- The visible outer half of a toy robot's left arm, from shoulder to claw.
- Datum: shoulder disc's centre; x along the arm, y across, z outward from the robot's centre plane.
- Inner cover: nests inside. The joint follows z 51.3 at the disc's rear edge, 48.3 from x -2.5 to 2, 49.2 at x 16, 46.5 at x 39 and 22.6 from x 81 on. Inboard of it the robot's body passes close.
- Cover's bosses: 4.4 across, ending at z 55.1 at (0, ±15) and z 28.3 at (88.4, 0), cored for 2.2 screws.
- Cover's socket for the arm's pivot: its ribs end at x ±13, z 56.1, and need backing against tilt.
- Decorative cap: peg 5.9 across, 3 long, at (6.5, -3.5).
- A child tugs the hand with 15 N at x 102, up, down or sideways.
- Gripping pad centred at x 102 on the cover.
- 50,000 a year; black.

The arm has to step inward by about 24 mm between shoulder and hand, so its outside runs level to x 40, slopes at 30 degrees to x 82, and runs level again. With the cover it forms a closed hollow arm, light to lift.

I mould it in black ABS with walls of about 1.6 mm, 2.4 mm in the upper arm's sides, 2.4 to 3 mm in the disc's raised boss and up to 4.5 mm under the outer edge of the cap's seat, open toward the robot. Disc, beam and hand draw in one direction, and so does the surface detail. The upper ends of the four forearm grooves are ramped out at 45 degrees to the slope; cut square to it, they would hook the mould by about 0.2 mm. At x 40 a vertical 15 N tug bends the section by 15 × 62 = 930 N mm, which makes only about 2.5 MPa in the shell alone. A sideways tug bends this open section the shallow way and makes about 10.5 MPa there. It is worst just beyond the disc, at x 21, where the shell is only 6.4 mm deep: the tug bends it by 15 × 81 = 1215 N mm. With side walls of 1.6 mm the section modulus would be about 32 mm³ and the stress about 38 MPa, which leaves no margin to the 40 MPa or so at which ABS yields. So the side walls are 2.4 mm thick as far as x 40, and thin out to 1.6 mm at x 82; the modulus at x 21 is about 46 mm³ and the stress about 26 MPa. They grow inward, so the cover must narrow to suit: I ask its designer to take 0.8 mm off each side from x 14 to 40, running out to nothing at x 82.

Three screws go in from outside, in wells with 1.3 mm of plastic under each head. Two stand 30 mm apart across the disc, where the moment passes to the cover. A ring inside the disc stands 0.1 mm above the socket's ribs and backs them. The cap's peg has a 6 mm hole.

The model, in build123d:

```python
"""Left arm shell."""

from functools import cache
from math import atan2, cos, degrees, dist, radians, sin, tan
from build123d import *

WALL = 1.6
DRAFT = 0.7  # degrees
PLAY = 0.1  # between the ring and the socket's ribs
LEAD_IN = 0.3
SMALL_CLEAR = 2.5
SMALL_WELL = 4.6
DISC_R, DISC_TOP, PLATEAU_R = 20.4, 60.4, 13
ARM_FACE, HAND_Z = 48.3, 22.6
ARM_INSIDE = [(-35, ARM_FACE + 5.5), (-2.5, ARM_FACE), (2, ARM_FACE), (16, ARM_FACE + 0.9), (39, 46.5), (81, HAND_Z),
              (135, HAND_Z)]  # hollowed to clear the robot's body at both ends of the arm's swing
ARM_OUTSIDE = [(-25, 55), (40, 55), (82, 30.4), (125, 30.4)]
BEAM_HALF = [(0, 17.2), (40, 9.7), (82, 9.2), (86, 9.2)]
BEAM_ROOM = [(0, 16.4), (40, 8.9), (82, 9.2), (86, 9.2)]  # leaves the sides 0.8 thicker as far as x 40, for a sideways tug
HAND_HALF = [(80.5, 0), (81.5, 9.4), (87.6, 14.7, 2), (92.6, 14.2), (93, 12.6), (101.2, 12.2), (112, 9.6, 16), (117.6, 4.2, 4)]
HAND_ROOM = [(82, 9.4), (88, 14.2, 3), (93, 12.5), (101.2, 12.2), (112, 9.4, 16), (116.8, 4.2, 4)]
HAND_TOP = 31.4
ARM_SCREWS = [(0, 15, 56.4), (0, -15, 56.4), (88.4, 0, 29.6)]  # place and height of each seat
ELBOW_X, ELBOW_R = 47, 6.4
WRIST_RIB_X, WRIST_RIB_PITCH, WRIST_RIBS, WRIST_BOSS_D, WRIST_RING_D = 94.3, 2, 4, 9, 6.6
RELIEF, LOBE_D, STUD_D, STUD_ANGLES = 0.7, 7, 4, (160, 200)
ARM_RIB, ARM_PANEL = [(16, 9.7), (40, 5.3), (40, 4.1), (16, 8.5)], (23.5, 34, -2.6, 2.6, 0.8)
GROOVES, PANEL_GROOVES, GROOVE_DEPTH = (-4.5, -1.5, 1.5, 4.5), (27, 30.5), 0.45
CLAW_X, CLAW_L, CLAW_GAP, CLAW_TIP = 114, 20, 2.4, 118.2
CAP_AT, CAP_D, CAP_PEG = (6.5, 3.5), 17.4, 6
BRACE_R, BRACE_Z = 13, 56.1  # ribs that brace the socket against a ring in the shell
CUT = Mode.SUBTRACT
TAPER = tan(radians(DRAFT))


def polar(radius, angle, centre=(0, 0)):
    return centre[0] + radius * cos(radians(angle)), centre[1] + radius * sin(radians(angle))


def bearing(start, end):
    return degrees(atan2(end[1] - start[1], end[0] - start[0]))


def both_sides(half, about="x"):
    """A whole outline from the half of it that lies on one side of an axis."""
    turned = [(p[0], -p[1], *p[2:]) if about == "x" else (-p[0], *p[1:]) for p in half if p[about == "x"]]
    return [*half, *turned[::-1]]


def outline(points, inset=0):
    """A sketch through corners (x, y) or (x, y, radius), drawn in by inset."""
    if sum(a[0] * b[1] - b[0] * a[1] for a, b in zip(points, points[1:] + points[:1])) < 0:
        points = points[::-1]
    corners = []
    for before, here, after in zip(points[-1:] + points[:-1], points, points[1:] + points[:1]):
        turn = (bearing(here, after) - bearing(before, here) + 180) % 360 - 180
        at = polar(inset / cos(radians(turn / 2)), bearing(before, here) + turn / 2 + 90, here)
        corners.append((at, max(here[2] - inset * (1 if turn > 0 else -1), 0.8) if len(here) > 2 and inset else here[2] if len(here) > 2 else 0))
    with BuildSketch() as sketch:
        Polygon(*[at for at, _ in corners], align=None)
        for at, radius in corners:
            if radius:
                fillet(sketch.vertices().sort_by_distance((*at, 0))[0], radius)
    return sketch.sketch


def frame(x0, x1, y0, y1, radius=0):
    return outline([(x, y, radius) for x, y in ((x0, y0), (x1, y0), (x1, y1), (x0, y1))])


def oval(at, width, height, turned=0):
    """A slot with round ends; a disc if width and height are the same."""
    with BuildSketch() as sketch:
        with Locations(at):
            Circle(width / 2) if width == height else SlotOverall(width, height, rotation=turned)
    return sketch.sketch


def block(sketch, start, end, plane=Plane.XY, draft=0):
    """The sketch extruded from one level of a plane to another; with draft it narrows on the way."""
    with BuildPart() as part:
        for face in sketch.faces():
            extrude(face if face.normal_at().Z > 0 else -face, abs(end - start), taper=draft)
    return plane.offset(start).location * (part.part if end > start else part.part.mirror(Plane.XY))


def turned(points, at=(0, 0), plane=Plane.XY):
    """A body of revolution about the plane's normal, from its half section (radius, level)."""
    section = outline(points).rotate(Axis.X, 90)
    with BuildPart() as part:
        revolve(section, Axis.Z)
    return plane.location * Pos(*at) * part.part


def post(at, start, end, diameter, plane=Plane.XY, draft=DRAFT):
    """A round post, or the pin that cores a hole: of that diameter at its end, and wider toward its start."""
    root = diameter / 2 + abs(end - start) * tan(radians(draft))
    return turned([(0, start), (root, start), (diameter / 2, end), (0, end)], at, plane)


def rod(at, start, end, diameter, plane=Plane.XY):
    return post(at, start, end, diameter, plane, 0)


def seat(at, mouth, end, diameter, plane=Plane.XY, draft=0):
    """The pin that cores a seat, with a lead-in at its mouth."""
    way, r = (1 if end > mouth else -1), diameter / 2 + abs(end - mouth) * tan(radians(draft))
    return turned([(0, mouth), (r + LEAD_IN, mouth), (r, mouth + way * LEAD_IN), (diameter / 2, end), (0, end)], at, plane)


def sideways(points, half_width, inset=0):
    """An outline in x and z, extruded to both sides."""
    return block(outline(points, inset), -half_width, half_width, Plane.XZ)


def pair(y):
    return -y, y


def under(line, lift=0):
    """All that lies inboard of a line along the arm."""
    return sideways([*[(x, z + lift) for x, z in line], (line[-1][0], 0), (line[0][0], 0)], 40)


def vee(x, tip):
    """The section of a groove in the face y = 0."""
    return outline([(x, tip), (x + 2 * tip, -tip), (x - 2 * tip, -tip)])


def arm_parts(inset=0):
    """Disc, beam and hand, as solids or as the room in them."""
    low = HAND_Z - 2
    disc = turned([(0, 44), (DISC_R + 0.2 - inset, 44), (DISC_R - inset, 56 - inset * 0.7, 3 - inset), (PLATEAU_R - 2, DISC_TOP - 1 - inset, 12),
                   (0, DISC_TOP - 1 - inset)])
    with BuildPart() as beam:
        loft([Plane.YZ.offset(x) * outline(both_sides([(y + (z - low) * TAPER * 1.5, low - inset), (y, z - 0.15 * inset, 0 if inset else 1.3)],
                                                      "y"), inset)
              for (x, y), (_, z) in zip(BEAM_ROOM if inset else BEAM_HALF, ARM_OUTSIDE)], ruled=True)
    with BuildPart() as hand:
        add(block(outline(both_sides(HAND_ROOM if inset else HAND_HALF), inset), low, HAND_TOP - inset * 1.2, draft=DRAFT))
        if not inset:
            chamfer(hand.faces().sort_by(Axis.Z)[-1].edges(), 0.6)
    return [disc, beam.part, hand.part]


def arm_wells():
    return [post((x, y), z + 8, z, SMALL_WELL, draft=2) for x, y, z in ARM_SCREWS]


def arm_shell(side):
    face = ARM_OUTSIDE[0][1]
    (x0, z0), (x1, z1) = ARM_OUTSIDE[1:3]
    slope = Plane((x0, 0, z0), x_dir=(x1 - x0, 0, z1 - z0), z_dir=(z0 - z1, 0, x1 - x0))
    cap_at = CAP_AT[0], side * CAP_AT[1]
    with BuildPart() as shell:
        add(arm_parts())
        # raised boss on the disc, with lobes round the screws and a seat for the cap
        add(post((0, 0), 57, DISC_TOP - 0.2, 2 * PLATEAU_R - 0.8, draft=8))
        add(post(cap_at, 56, DISC_TOP, CAP_D, draft=3))
        for x, y, z in ARM_SCREWS[:2]:
            add(post((x, y), z - 1, DISC_TOP - RELIEF, LOBE_D, draft=8))
        for angle in STUD_ANGLES:
            add(post(polar(PLATEAU_R, angle), 57, DISC_TOP - 0.5, STUD_D, draft=8))
        # ribs and panel on the upper arm
        for edge in pair(1):
            add(block(outline([(x, edge * y) for x, y in ARM_RIB]), face - 0.5, face + RELIEF - 0.1, draft=12))
        add(block(frame(*ARM_PANEL), face - 0.5, face + RELIEF, draft=12))
        for x in PANEL_GROOVES:
            add(block(vee(x, -GROOVE_DEPTH), -3, 3, Plane.XZ).translate((0, 0, face + RELIEF)), mode=CUT)
        # false elbow, and grooves along the forearm
        along = (ELBOW_X - x0) / slope.x_dir.X
        add(turned([(0, -1.5), (ELBOW_R + 0.8, -1.5), (ELBOW_R - 1.4, 1.3, 3), (0, 2.1)], (along, 0), slope))
        across = Plane(slope.origin, x_dir=slope.y_dir, z_dir=slope.x_dir)
        start, end = along + ELBOW_R + 0.5, dist((x0, z0), (x1, z1)) - 2
        # their upper ends are ramped at 45 degrees to the slope, to draw
        ramped = slope.location * sideways([(start - 1, 1), (start + 1, -1), (end + 1, -1), (end + 1, 1)], 10)
        for y in GROOVES:
            add(block(vee(y, -GROOVE_DEPTH), start - 1, end, across) & ramped, mode=CUT)
        # wrist boss and ribs, and the parting of the claw
        add(post(ARM_SCREWS[2][:2], HAND_TOP - 1, HAND_TOP + RELIEF, WRIST_BOSS_D, draft=10))
        add(post(ARM_SCREWS[2][:2], HAND_TOP + 1, HAND_TOP + 0.1, WRIST_RING_D, draft=10), mode=CUT)
        for k in range(WRIST_RIBS):
            x = WRIST_RIB_X + k * WRIST_RIB_PITCH
            add(block(frame(x - 0.6, x + 0.6, -14 + k * 0.15, 14 - k * 0.15), HAND_Z - 1, HAND_TOP + RELIEF, draft=0.8))
        add(block(oval((CLAW_X, 0), CLAW_L, CLAW_GAP), HAND_TOP + 1, HAND_TOP - 0.9, draft=8), mode=CUT)
        add(post((CLAW_TIP, 0), HAND_TOP + 1, HAND_Z - 2.6, CLAW_GAP - 0.2), mode=CUT)
        add([*arm_parts(WALL), turned([(0, -2.5), (ELBOW_R - 0.4, -2.5), (ELBOW_R - 2.6, -0.1, 2), (0, 0.5)], (along, 0), slope)], mode=CUT)
        add(under(ARM_INSIDE), mode=CUT)
        add(turned([(BRACE_R - 1.1, BRACE_Z + 1.9), (BRACE_R + 0.7, BRACE_Z + 1.9), (BRACE_R + 0.6, BRACE_Z + PLAY),
                    (BRACE_R - 1, BRACE_Z + PLAY)]))
        for x, y, z in ARM_SCREWS:
            add(post((x, y), z + 1.2, z - 1.3, SMALL_WELL + 2.2, draft=2))
            add(rod((x, y), z - 2, z + 1, SMALL_CLEAR), mode=CUT)
        add(arm_wells(), mode=CUT)
        add(seat(cap_at, DISC_TOP, DISC_TOP - 4, CAP_PEG), mode=CUT)
    return shell.part


@cache
def make_right_arm_shell():
    return arm_shell(1)


@cache
def make_left_arm_shell():
    with BuildPart() as shell:
        add(mirror(make_right_arm_shell(), Plane.XZ, mode=Mode.PRIVATE))
    return shell.part


result = make_left_arm_shell()
```
